- Takes the drive from a hollow-shaft reducer to a track sprocket, and on to an outer bearing.
- Datum: the inner end of the reducer's hollow shaft; distances run outward along the axis.
- Hollow shaft: 25 mm bore with a keyway, 0 to 112 mm.
- Sprocket hub: 112 to 203.5 mm. Its 25 mm bore with a keyway runs from 136.5 to 198.5 mm; then comes a recess, 33 mm wide and 5 mm deep.
- Outer bearing ring: 25 mm bore, 207 to 241 mm, with its balls at 226.5 mm.
- Both keyways take 8 x 7 mm keys.
- The shaft must also hold the hub against the hollow shaft. Access is free at the inner end.
- Torque 165 N m rated, 255 N m peak, reversing; allow 5 kN across the sprocket at 195 mm.
- Mud at the outer end; 600 a year.

All three bores are 25 mm, so the shaft is 24.97 mm almost throughout and slides in from outside. A 32 x 5 mm collar sits in the hub's recess. An M12 thread in the inner end pulls collar, hub and hollow shaft together.

Peak torque gives 83 MPa of shear. Bending is at most 5,000 x 31.5 = 158 N m, or 103 MPa. Together that is 177 MPa, against 305 or more for C45. The key seats raise it locally, to an estimated 300 MPa, so that is the place to watch.

The keys are 56 mm long and bear over 48 mm: 2 x 255,000 / (25 x 3 x 48) = 142 MPa at peak and 92 rated. Half that length would more than double the pressure.

The shaft is turned from bar. A 60 degree centre at the mouth of the thread supports the long end on the tailstock. Both key seats are milled in line. It is 239.5 mm long and stays 1 mm inside the hollow shaft, so that the screw can pull.

CAD program (build123d, mm):

```python
"""Drive shaft. Its outer end slides in the flange bearing, whose set screws are tightened last.

z runs outward from the shaft's own inner end, which lies 1 mm inside the hollow shaft's; SIDE_X and TRACK_X count from the machine's middle.
"""

from math import acos, radians, sin, tan
from build123d import *

PLATE = 5
SIDE_X = 535
TRACK_X = 616
SPROCKET_T = 15
BEAM_W = 80
CHEEK_X = BEAM_W / 2 + PLATE
REDUCER_HALF = 53
QUILL_HALF = 56
REDUCER_X = SIDE_X - PLATE - REDUCER_HALF
FLANGE_X = TRACK_X + CHEEK_X + 2.5  # on M12 washers, so that the inner ring stands 3 mm off the sprocket's hub
SHAFT_D = 25
SHAFT_PLAY = 0.03
KEY_W = 8
KEY_H = 7
KEY_L = 25
KEY_SEAT = 4
HUB_STEP = 16
END_TAP = 28
HUB_END = TRACK_X - SPROCKET_T / 2 + HUB_STEP
COLLAR_D, COLLAR_L, DRIVE_KEY_L, CENTRE_D = 32, 5, 56, 13  # the drive shaft's collar clamps the sprocket to the reducer
DRIVE_X = (REDUCER_X - QUILL_HALF + 1, FLANGE_X - 2)
DRIVE_KEYS = (REDUCER_X + 15, HUB_END - COLLAR_L - DRIVE_KEY_L / 2 - 4)


def outline(plane, corners):
    """A polygon; a third number rounds that corner."""
    points, edges, ends = [Vector(*c[:2]) for c in corners], [], []
    for k, p in enumerate(points):
        if len(corners[k]) == 2:
            ends.append((p, p))
            continue
        a, b = (points[k - 1] - p).normalized(), (points[(k + 1) % len(points)] - p).normalized()
        half, r = acos(a.dot(b)) / 2, corners[k][2]
        ends.append((p + a * (r / tan(half)), p + b * (r / tan(half))))
        edges.append(Edge.make_three_point_arc(ends[-1][0], p + (a + b).normalized() * (r / sin(half) - r), ends[-1][1]))
    edges += [Edge.make_line(ends[k - 1][1], ends[k][0]) for k in range(len(ends)) if (ends[k - 1][1] - ends[k][0]).length > 1e-6]
    face = Face(Wire(edges))
    return plane * (face if face.normal_at().Z > 0 else -face)


def slots(plane, d, travel, centres, angle=0):
    with BuildSketch(plane) as sketch:
        with Locations(*centres):
            SlotCenterToCenter(travel, d, rotation=angle)
    return sketch.sketch


def turned(corners):
    """Half section about z from (diameter, z); a third number chamfers that corner."""
    points, out = [Vector(c[0] / 2, c[1]) for c in corners], []
    for k, p in enumerate(points):
        ways = [(points[j % len(points)] - p).normalized() * corners[k][2] for j in (k - 1, k + 1)] if len(corners[k]) > 2 else [Vector()]
        out += [((p + w).X, (p + w).Y) for w in ways]
    return outline(Plane.XZ, out)


def end_thread(z, way):
    """Half section of the M12 end hole of a shaft, from its mouth to the drill's point."""
    return [(12, z), (12, z + way * END_TAP), (10.2, z + way * END_TAP), (10.2, z + way * (END_TAP + 6)), (0, z + way * (END_TAP + 7.9))]


CUT_OUT = Mode.SUBTRACT


def keyed_shaft(steps, keys, length=KEY_L):
    """A shaft about z, with key seats toward +x."""
    with BuildPart() as shaft:
        revolve(turned(steps), Axis.Z)
        extrude(slots(Plane.YZ.offset(SHAFT_D / 2 - KEY_SEAT), KEY_W, length - KEY_W, [(0, z) for z in keys], 90), KEY_H, mode=CUT_OUT)
    return shaft.part


d, collar, end = SHAFT_D - SHAFT_PLAY, HUB_END - DRIVE_X[0], DRIVE_X[1] - DRIVE_X[0]
mouth = [(12, (CENTRE_D - 12) / 2 / tan(radians(30))), (CENTRE_D, 0)]  # a 60 degree centre for the tailstock
steps = [(d, 0, 0.8), (d, collar - COLLAR_L), (COLLAR_D, collar - COLLAR_L, 0.3), (COLLAR_D, collar, 0.3), (d, collar), (d, end, 0.8), (0, end)]

result = keyed_shaft(end_thread(0, 1)[:0:-1] + mouth + steps, [x - DRIVE_X[0] for x in DRIVE_KEYS], DRIVE_KEY_L)
```
